Please design the base of a bench tube mixer. It carries everything and supplies the weight that stops the mixer walking: at least 2.4 kg. Datum: motor axis, bench at z = 0, front is −y.

- Four feet, 20 mm across and 3 mm high: (±48, −69), (±46, 33).
- Motor plate: M4 at (±28, ±28), z = 37.5. The motor hangs below it, 57 mm across, down to z = 9.5; its leads leave forward at z = 31.
- Control board: M3 at (±31, −98) and (±31, −62), z = 16.
- Link pivot: M4 at (46.8, 24.5), z = 59.5. Arm and link sweep above z = 56.5 from there to the axis; a screw tip under the arm's end reaches down to z = 54.5.
- Plastic body: seats at z = 11.5, 3.5 mm screws from below at (±44, −99), (±18, 51).
- Driver access from below at (±48, −54), (±32, 50), (±48, −84). Over the first four stand hollow columns of the body, 11 mm across, up to z = 67; keep clear of them.

A counterweight sweeps a 28 mm radius up to z = 56; keep wires off it. Above z = 20, stay within x ±62, y −57 to 44 and z = 64. A 50 N push on the mixer's head ends up here. Spills may get in. 3,000 a year.

Weight in little room calls for iron, and seats at four heights call for a casting. Sand casting suits 3,000 a year.

A plinth 7.5 mm thick spreads to the feet. On it stands a block that fills the room round the motor, with a pocket of 30 mm radius for the 57 mm motor. Above z = 36 the block continues as a guard up to z = 62, its inner faces 38 mm from the axis, clear of the 28 mm sweep. The guard is open to the rear, so wires that pass there must be tied to the body's columns. Round the link it drops to z = 53, which leaves 1.5 mm under the screw tip at the arm's end. The whole comes to about 2.8 kg.

The plinth has 2° draft both ways from its parting, the block 1.5°. Each seat is a small raised pad cast with stock for milling, and the faces between the pads stay as cast. Threads are drilled and tapped from above. Six 7 mm holes pass the driver, a notch lets the motor's leads out forward, and a 4 mm hole drains the pocket. Powder coat keeps off rust.

The model, in CadQuery:

```python
"""Base."""

import math

import cadquery as cq

HALF = 70
WIDEST = -23
SIDE_R = 290
FRONT_R = 270
REAR_R = 245
REAR_CORNER = 26
SOLE_HALF, SOLE_FRONT, SOLE_REAR, SOLE_CORNER = 68, -117, 63, 22
FOOT_H = 3
SOLE = 11.5
COLUMNS = [(s * x, y) for s in (1, -1) for x, y in ((48, -54), (32, 50))]
POSTS = [(48, -84), (-48, -84)]
SEATS = [(s * x, y) for s in (1, -1) for x, y in ((44, -99), (18, 51))]
CONTROL_Y = -80
CONTROL_Z = 16
CONTROL_HOLES = [(x, y) for x in (-31, 31) for y in (-18, 18)]
PLINTH_INSET = 4.3
GATE_FLAT = SOLE_REAR - PLINTH_INSET - 0.5
BALLAST, BALLAST_TOP, COUNTERBORE, DRIVER_HOLE = [(32, -54), (59, -33), (59, 0), (55, 31), (33, 41)], 36, 3.5, 7
POCKET_R, POCKET_Z, GUARD_HALF, GUARD_FRONT, GUARD_TOP, GUARD_SILL = 30, 8, 38, -47, 62, 53
PLATE_Z = 37.5
PLATE_HOLES = [(x, y) for x in (-28, 28) for y in (-28, 28)]
CONTROL_POSTS = [(x, y + CONTROL_Y) for x, y in CONTROL_HOLES]
THROW, CRANK_ANGLE = 2.25, -60  # half of the 4.5 orbit
BEARING_Z = 59.5
ARM = 47
ARM_ANGLE = 3
STRAP_L = 24


def polar(length, angle):
    return cq.Vector(length * math.cos(math.radians(angle)), length * math.sin(math.radians(angle)), 0)


CRANK = polar(THROW, CRANK_ANGLE)
PIVOT = CRANK + polar(ARM, ARM_ANGLE)
ANCHOR = PIVOT + polar(STRAP_L, ARM_ANGLE + 90)
TAPPED = [(PLATE_HOLES, PLATE_Z, 4, 3.3, 10, 12.5), (CONTROL_POSTS, CONTROL_Z, 3, 2.5, 6, 8), ([(ANCHOR.x, ANCHOR.y)], BEARING_Z, 4, 3.3, 7, 9.5)]  # thread, drill and their depths


def sole_plan(inset=0):
    """Four bowed sides with round corners."""
    outline = cq.Sketch().push([(0, SOLE_FRONT + FRONT_R)]).circle(FRONT_R - inset)
    for x, y, r, turn in ((SOLE_HALF - SIDE_R, WIDEST, SIDE_R, 180), (SIDE_R - SOLE_HALF, WIDEST, SIDE_R, 0), (0, SOLE_REAR - REAR_R, REAR_R, -90)):
        outline = outline.push([cq.Location((x, y, 0), (0, 0, 1), turn)]).circle(r - inset, mode="i")
    outline = outline.reset().vertices("<Y").fillet(SOLE_CORNER - inset)
    return outline.reset().vertices(">Y").fillet(REAR_CORNER - inset).reset()


def turned(*profile):
    """A solid round z from (radius, height) corners."""
    return cq.Workplane("XZ").polyline(profile).close().revolve(360, (0, 0, 0), (0, 1, 0))


def ballast_plan():
    """The iron block round the motor, its corners cut to clear the body's columns."""
    corners = BALLAST + [(-x, y) for x, y in BALLAST[::-1]]
    return cq.Sketch().polygon(corners + corners[:1]).vertices().fillet(8).reset()


def seat_pad(r, floor, top):
    """A cast pad with a fillet at its foot."""
    pad = turned((0, floor - 1), (r + 2.1, floor - 1), (r + 2.1, floor), (r, floor), (r - 0.5, floor + 10), (0, floor + 10))
    pad = pad.edges(cq.selectors.RadiusNthSelector(1)).fillet(2)
    return pad.intersect(cq.Workplane("XY").circle(r + 3).extrude(top))


def casting():
    """Plinth and ballast, which rises as a guard round the counterweight."""
    floor, top = BALLAST_TOP, GUARD_TOP

    # drafted both ways from the parting
    parting = cq.Workplane("XY", origin=(0, 0, POCKET_Z))
    outline = sole_plan(PLINTH_INSET)
    lower = parting.placeSketch(outline).extrude(FOOT_H - POCKET_Z, taper=2)
    upper = parting.placeSketch(outline).extrude(SOLE - 1 - POCKET_Z, taper=2)
    body = lower.union(upper).faces("<Z").edges().fillet(1.5)

    block = cq.Workplane("XY", origin=(0, 0, SOLE - 1)).placeSketch(ballast_plan()).extrude(top - SOLE + 1, taper=1.5)
    around_block = cq.selectors.BoxSelector((-HALF, -60, SOLE - 2), (HALF, 45, top + 1), boundingbox=True)
    body = body.union(block).edges(around_block).filter(lambda e: e.BoundingBox().zlen < 0.01).fillet(3)

    flare = top * math.tan(math.radians(2))
    for (x, y, z), (w, h) in (((-GUARD_HALF, -GUARD_HALF, floor), (2 * GUARD_HALF, 100)), ((-HALF, GUARD_FRONT - 20, floor), (2 * HALF, 20)),
                              ((0, PIVOT.y - 12, GUARD_SILL), (HALF, 70))):  # inside the guard, ahead of it, and under arm and strap
        room = cq.Sketch().rect(w, h).vertices().fillet(7).reset()
        mouth = cq.Sketch().rect(w + 2 * flare, h + 2 * flare).vertices().fillet(7 + flare).reset()
        hollow = (
            cq.Workplane("XY", origin=(x + w / 2, y + h / 2, z))
            .placeSketch(room, mouth.moved(cq.Location((0, 0, top))))
            .loft(ruled=True)
            .faces("<Z").edges().fillet(3)
        )
        body = body.cut(hollow)

    # room for the motor
    pocket = turned((0, POCKET_Z), (POCKET_R, POCKET_Z), (POCKET_R + 1, floor), (0, floor))
    body = body.cut(pocket.faces("<Z").edges().fillet(3))

    # way for the motor's leads
    notch = (
        cq.Workplane("XZ")
        .polyline([(-6, 26), (6, 26), (7, top), (-7, top)]).close()
        .extrude(4 - BALLAST[0][1])
        .edges("|Y and <Z").fillet(4)
    )
    body = body.cut(notch)

    for places, r, foot, z in ((PLATE_HOLES, 4.6, floor, PLATE_Z), (SEATS, 3.9, SOLE - 1, SOLE), (CONTROL_POSTS, 3.7, SOLE - 1, CONTROL_Z), ([(ANCHOR.x, ANCHOR.y)], 4.8, GUARD_SILL, BEARING_Z)):
        pad = seat_pad(r, foot, z)
        for x, y in places:
            body = body.union(pad.translate((x, y, 0)))
    return body


base = casting()

# milled where the gate was
base = base.cut(cq.Workplane("XZ", origin=(0, GATE_FLAT, 0)).rect(4 * HALF, 4 * GUARD_TOP).extrude(-10))

for places, z, d, core, thread, depth in TAPPED:
    tapped = turned((0, z), (d / 2, z), (d / 2, z - thread), (core / 2, z - thread), (core / 2, z - depth), (0, z - depth - 0.3 * core))
    for x, y in places:
        base = base.cut(tapped.translate((x, y, 0)))

base = (
    base.copyWorkplane(cq.Workplane("YX", origin=(0, 0, FOOT_H)))
    .pushPoints([(y, x) for x, y in SEATS])
    .cboreHole(4, 8, COUNTERBORE)
)

# the driver reaches the housing's screws
base = base.cut(cq.Workplane("XY").pushPoints(COLUMNS + POSTS).circle(DRIVER_HOLE / 2).extrude(SOLE))

# drains the motor's pocket
base = base.cut(cq.Workplane("XY").circle(2).extrude(SOLE))

result = base
```
